- Holds the pivot of a sprung arm on the roof of a pipe crawler.
- Datum: the roof, right under the pivot; x along the pivot, y toward the arm's roller, z up.
- Roof: M3 threads at x ±9.5 and y −8, 9.75 and 27.5.
- Pivot: axis at z 10, an M5 bolt through a sleeve 29.6 mm long, which the bolt has to clamp.
- Arm: 29 mm wide, swings from 10° to 61° above the roof.
- Two springs around the sleeve each press a leg down with up to 20 N, about 33 mm in front of the pivot.
- Folded, a 38 mm roller rests on the roof at y 49 and must not touch this part.
- Load at the roller: 26 N down, or 70 N along y when it catches.
- Wet and gritty.
- 400 a year.

Two ears on a flat floor carry the pivot, and one piece of 2 mm 304 sheet gives both: laser-cut, with the ears bent up. The ears stand 30 mm apart, 0.4 more than the sleeve. The sleeve drops in freely, and the M5 bolt then springs the ears shut on it.

Each ear is a triangle, 46.5 mm long at its foot and highest near the pivot, with at least 1.9 mm of metal around the countersunk hole. The long foot takes the 70 N push along the roof with little stress. The pivot holes are drilled in line after bending, since bending errors would tilt the sleeve.

The floor runs forward to y 33, past the last screws, and its front edge is where the spring legs bear. The folded roller is still 9 mm above the roof there, well over the 2 mm sheet.

The part in build123d (millimetres):

```python
"""Arm base. Stands on z = 0, with the pivot above the origin."""

from build123d import *

CLEAR = {3: 3.4, 5: 5.2}
EDGE = 0.5
PIVOT_H = 10
BASE_T = 2
BASE_W, BASE_BACK, BASE_FRONT, BASE_TAB, EAR_TOP, EAR_R = 34, 13.5, 33, 1.5, (-2, 16), 4
BASE_SCREW_X, STOP_SCREW_Y, BASE_SCREW_Y = 9.5, -8, 27.5
BASE_HOLES = [(x, y) for y in (STOP_SCREW_Y, (STOP_SCREW_Y + BASE_SCREW_Y) / 2, BASE_SCREW_Y) for x in (-BASE_SCREW_X, BASE_SCREW_X)]
UP = (Align.CENTER, Align.CENTER, Align.MIN)


def channel(width, t):
    """Floor and both bends of a channel across x that stands on z = 0."""
    with BuildSketch(Plane.XZ) as folded:
        with Locations((0, 3 * t)):
            RectangleRounded(width, 6 * t, 2 * t)
            RectangleRounded(width - 2 * t, 4 * t, t, mode=Mode.SUBTRACT)
        Rectangle(2 * width, 4 * t, mode=Mode.INTERSECT)
    return folded.sketch


def ear_outline():
    """An ear from the end of its bend up, with y and z of the base as x and y."""
    with BuildSketch() as ear:
        Polygon((-BASE_BACK, 2 * BASE_T), (BASE_FRONT, 2 * BASE_T), EAR_TOP, align=None)
        fillet(ear.vertices().sort_by(Axis.Y)[-1], EAR_R)
    return ear.sketch


with BuildPart() as base:
    extrude(Pos(Y=-BASE_BACK) * channel(BASE_W, BASE_T), amount=BASE_BACK + BASE_FRONT, dir=(0, 1, 0))
    with Locations((0, -BASE_BACK)):
        Box(BASE_W - 4 * BASE_T, 2 * BASE_TAB, BASE_T, align=UP)
    for x in (-BASE_W / 2, BASE_W / 2 - BASE_T):
        extrude(Plane.YZ.offset(x) * ear_outline(), amount=BASE_T, dir=(1, 0, 0))
    with Locations((0, 0, PIVOT_H)), Locations(Rot(Y=90), Rot(Y=-90)), Locations((0, 0, BASE_W / 2)):
        CounterSinkHole(CLEAR[5] / 2, CLEAR[5] / 2 + EDGE, BASE_T, counter_sink_angle=90)
    with BuildSketch():
        with Locations(*BASE_HOLES):
            Circle(CLEAR[3] / 2)
    extrude(amount=BASE_T, mode=Mode.SUBTRACT)

result = base.part
```
